The camera mast of a patrol robot stands on a pedestal outside a thin housing roof. Inside, four legs carry its load, and this piece joins them under the roof.

Datum: the mast's axis at the piece's top face, which touches the 2 mm roof sheet; y forward.

- Legs, 30 mm square steel tube, are welded underneath at x = ±58, y = −94 and +106.
- Four M8 bolts come down through pillars and roof at x = ±88, y = ±78, and must be held here with no access to a nut.
- The roof has a 110 mm hole on the axis. Cables pass it, and so does a driver for screws on a 90 mm circle above.
- A bulkhead stands at y = −117; the roof is flat to x = ±130.

A 100 N push acts 750 mm above, in any direction. It stays dry inside the housing. 60 a year.

The push makes 75 N m. Straight along y, over the closer bolt spacing of 156 mm, that is 75 / 0.156 / 2 = 240 N a bolt. Across a corner one bolt takes the most: 75 / 4 × √(1 / 0.078² + 1 / 0.088²) = 321 N. That is still little, so the thread sets the thickness and not bending. An 8 mm S235 plate gives each M8 thread a full diameter of engagement, and no nut is needed.

The plate is laser cut. Its threads are drilled and tapped after the legs are welded on, so that weld pull doesn't shift them.

It is 204 mm wide at the bolts, which leaves 14 mm from each bolt's centre to the side; the slanting edge passes the rear two at 11.7 mm. It narrows to 158 mm at both ends, where only the legs need it, with 4 to 6 mm of land round them for the weld. Its rear edge at y = −113 clears the bulkhead by 4 mm. The middle hole repeats the roof's 110 mm, so it takes nothing from the cables' or driver's way.

The model, in CadQuery:

```python
"""Support top. Its underside is z = 0; the brief's datum, the top face, is z = 8."""

import cadquery as cq

SIDES = (1, -1)  # right, left
TUBE = 30
SUPPORT_YS = (350, 550)
MAST_Y = 444
PEDESTAL_BOLTS = [(a * 88, b * 78) for a in SIDES for b in SIDES]
SUPPORT_X = 58
SUPPORT_TOP_T = 8
SUPPORT_TOP_HALF = 102
SUPPORT_HOLE = 110


def both_sides(half):
    """A section that is symmetric about x = 0, from its right half."""
    return [*half, *((-x, z) for x, z in half[::-1])]


rear, front = SUPPORT_YS[0] - 19 - MAST_Y, SUPPORT_YS[1] + 19 - MAST_Y
waist = SUPPORT_X + TUBE / 2 + 6
outline = both_sides(
    [
        (waist, rear),
        (SUPPORT_TOP_HALF, -PEDESTAL_BOLTS[0][1]),
        (SUPPORT_TOP_HALF, PEDESTAL_BOLTS[0][1] + 6),
        (waist, front),
    ]
)

top = (
    cq.Workplane("XY")
    .polyline(outline)
    .close()
    .extrude(SUPPORT_TOP_T)
    .edges("|Z")
    .fillet(8)
    .faces(">Z")
    .workplane(origin=(0, 0, 0))
    .hole(SUPPORT_HOLE)
    .pushPoints(PEDESTAL_BOLTS)
    .hole(8)
)

result = top
```
